Rear wall of a rack battery case, carrying its connections. Datum: x from centre, y forward from the outer face, z up from the underside.

- Between floor (top z 1.2), cover (underside z 128.8) and sides (inner x ±214.8). Their 3.3 mm holes: cover x -66, 22, 200 and floor x ±150, all y 9; sides y 20, z 14.5 and 115.5. Their own side flanges start at y 30.
- A 260 x 100 board, centred (-45, 62), passes through. Its plate needs M4 threads at x -188 and 100, z 22 and 112.5, and at (-60, 120.5).
- Cable relief: 19 mm square neck at (124, 113.5), dropped in from above; a 33 mm cover tab closes above z 123.
- Data sockets, 8 x 14: x 164.5 and 186.5, z 113.
- Chain socket: 5.4 mm standoffs at x 158, z 57.25 and 72.75; 10 mm grommets at x 180, z 49.5, 65, 80.5.
- Shroud: M3 at (206.5, 65).
- Earth: M4 (158, 23), M5 stud (178, 23).
- 4,000 yearly.

Nearly every position is given, so the work is to keep one sheet stiff around a large opening. I choose 1.2 mm DC01, turret punched, folded on all four sides and powder coated, with the earth points masked.

The top and bottom flanges reach y 17 and lie directly against cover and floor. The side flanges reach y 28, 2 mm short of the neighbours' flanges. The opening is 266 x 103 mm, which gives the board 3 mm a side and 1.5 mm above and below.

Threads are clinch nuts, because 1.2 mm sheet holds too few turns of M4. The cable slot is 19 mm wide, so the square neck cannot turn, and it widens to 34 mm above z 123 to admit the cover's tab. Three 3.3 mm holes stand near the data sockets.

The part in CadQuery (millimetres):

```python
"""Rear panel."""

import cadquery as cq

WIDTH = 432
HEIGHT = 130
T = 1.2
MID = HEIGHT / 2
INNER = WIDTH / 2 - T  # inside face of a side panel
FLAT = INNER - 2 * T  # where the bend of a side flange begins
TAB = 17
PAN_FLANGE_Y = (30, 578)
RIVET_HOLE = 3.3
M3_CLINCH = 4.2
M4_CLINCH = 5.4
WIDE_BARREL = 5.4  # of the M3 standoffs on which the sockets' plastic housings seat
RIVET_Z = (14.5, 115.5)
REAR_RIVET_Y = 20
EDGE_RIVET = 9
TOP_RIVET_X = (-66, 22, 200)
SMALL_HOLE = 3.3
PLATE_X = -44
PLATE_SCREWS = [(PLATE_X + x, z) for x in (-144, 144) for z in (22, 112.5)] + [(-60, 120.5)]
BOARD_X = -45
BOARD_Z = 62
BOARD_W = 260
BOARD_H = 100
CABLE_AT = (124, 113.5)
BOOT_NECK = 19
CABLE_NOTCH = 34  # it drops in from above, and a tab of the cover shuts it in
PORT_X, PORT_Z, PORT_HOLE = (164.5, 186.5), 113, (8, 14)
REAR_HOLES = [(146.5, 118), (207, 118), (207, 106)]
SHROUD_FOOT = 206.5
CHAIN_SCREW_X = 158
CHAIN_WIRE_X = 180
WIRE_HOLE = 10
EARTH_SCREW, EARTH_STUD = (158, 23), (178, 23)
POLE3_PITCH = 15.5
SIDES = (1, -1)

REAR_SIDE_RIVETS = [(REAR_RIVET_Y, z) for z in RIVET_Z]
COVER_RIVETS = [(x, EDGE_RIVET) for x in TOP_RIVET_X]
FLOOR_RIVETS = [(x, EDGE_RIVET) for x in (-150, 150)]
CHAIN_SCREWS = [(CHAIN_SCREW_X, MID + s * POLE3_PITCH / 2) for s in SIDES]  # in the webs between the poles
CHAIN_WIRES = [(CHAIN_WIRE_X, MID + k * POLE3_PITCH) for k in (1, 0, -1)]


def block(x, y, z):
    """A box between the given limits."""
    return cq.Workplane("XY", origin=(x[0], y[0], z[0])).box(
        x[1] - x[0], y[1] - y[0], z[1] - z[0], centered=False
    )


# top and bottom flanges
span, depth = (-FLAT, FLAT), PAN_FLANGE_Y[0] - 2
panel = (
    block(span, (0, TAB), (T, HEIGHT - T))
    .edges("|X and <Y").fillet(2 * T)
    .cut(block(span, (T, TAB), (2 * T, HEIGHT - 2 * T)).edges("|X and <Y").fillet(T))
)

# side flanges
span = (3 * T, HEIGHT - 3 * T)
panel = panel.union(
    block((-INNER, INNER), (0, depth), span)
    .edges("|Z and <Y").fillet(2 * T)
    .cut(block((T - INNER, INNER - T), (T, depth), span).edges("|Z and <Y").fillet(T))
)

# rivet holes in the flanges
panel = (
    panel.copyWorkplane(cq.Workplane("XY", origin=(0, 0, HEIGHT)))
    .pushPoints(COVER_RIVETS).hole(RIVET_HOLE, 4)
    .copyWorkplane(cq.Workplane("XY"))
    .pushPoints(FLOOR_RIVETS).circle(RIVET_HOLE / 2).cutBlind(4)
    .copyWorkplane(cq.Workplane("YZ", origin=(WIDTH / 2, 0, 0)))
    .pushPoints(REAR_SIDE_RIVETS).hole(RIVET_HOLE, WIDTH)
)

# openings in the rear face
rear = cq.Workplane("XZ")
panel = (
    panel.copyWorkplane(rear)
    .pushPoints([(BOARD_X, BOARD_Z)])
    .rect(BOARD_W + 6, BOARD_H + 3).cutBlind(-2 * T)  # the board passes through
    .copyWorkplane(rear)
    .pushPoints([(x, PORT_Z) for x in PORT_X]).rect(*PORT_HOLE).cutBlind(-2 * T)
)
for points, d in (
    (PLATE_SCREWS + [EARTH_SCREW], M4_CLINCH),
    (CHAIN_SCREWS, WIDE_BARREL),
    ([(SHROUD_FOOT, MID)], M3_CLINCH),
    ([EARTH_STUD], 5),
    (CHAIN_WIRES, WIRE_HOLE),
    (REAR_HOLES, SMALL_HOLE),
):
    panel = panel.copyWorkplane(rear).pushPoints(points).hole(d, 2 * T)

for width, s in zip((CABLE_NOTCH, BOOT_NECK), SIDES):
    panel = panel.cut(
        block(
            (CABLE_AT[0] - width / 2, CABLE_AT[0] + width / 2),
            (0, TAB),
            (CABLE_AT[1] + s * BOOT_NECK / 2, HEIGHT),
        )
    )

result = panel
```
